Please design the screw of a table clamp for a pasta machine. The user turns it by a plastic wing, and it presses a pad up against the underside of the table.

It runs in an M8 thread, pitch 1.25 mm, through a horizontal 12 mm steel rod whose axis lies 81 mm below the table's surface. Tops are 15 to 60 mm thick. The pad is a steel disc, 24 mm across and 3 mm thick, with a 5.3 mm hole countersunk at 90° to 8.3 mm on its upper face. It must stay on the screw for good, yet stand still while the screw turns, and nothing may scratch the table. The wing is moulded around the screw's lower end and covers 3 mm of the thread. The clamping force is 600 N. Yearly quantity: 50,000.

The thinnest top sets the length. The pad's underside is then 18 mm below the table's surface and the rod's underside 87 mm, so 69 mm of screw lies between them, and the wing hides 3 mm more. I make it 75 mm.

The upper end steps down from 8 to 5 mm. The shoulder presses on the pad with 600 / 28 = 21 MPa, and the 5 mm tip passes through the hole. It is riveted over to 7.2 mm inside the countersink, loosely, and ends 0.2 mm below the pad's face. So the pad can stand still, cannot fall off, and the rivet never touches the table.

At the lower end is a hexagon, 12 mm across flats and 5 mm high, which the moulded wing grips so that it cannot slip round.

Cold heading forms both ends without cutting, and the thread is rolled. It needs soft steel, C10C, which also rivets well; 600 N loads the thread's core with under 20 MPa. Zinc plating protects it.

The model, in CadQuery:

```python
"""Clamp screw."""

import math

import cadquery as cq

SCREW_D = 8
SCREW_L = 75
SCREW_FLATS = 12
SCREW_HEAD = 5
PAD_T = 3
PAD_HOLE = 5.3
PAD_SINK = 8.3
TIP_D = 5
TIP_PLAY = 0.2


def turned(*profile):
    """A round body along Z from its half section (r, z)."""
    return cq.Workplane("XZ").polyline(profile).close().revolve(360, (0, 0), (0, 1))


def clamp_screw(*tip):
    """The shoulder that bears the pad lies at z = 0."""
    screw = turned(*tip, (TIP_D / 2, 0), (SCREW_D / 2, 0), (SCREW_D / 2, -SCREW_L), (0, -SCREW_L))
    head = (
        cq.Workplane("XY")
        .workplane(offset=-SCREW_L)
        .polygon(6, SCREW_FLATS / math.cos(math.pi / 6))
        .extrude(-SCREW_HEAD)
    )
    return screw.union(head)


top, flare = PAD_T - TIP_PLAY, (PAD_SINK - PAD_HOLE) / 2 - 2 * TIP_PLAY

result = clamp_screw((0, top), (TIP_D / 2 + flare, top), (TIP_D / 2, top - flare))
```
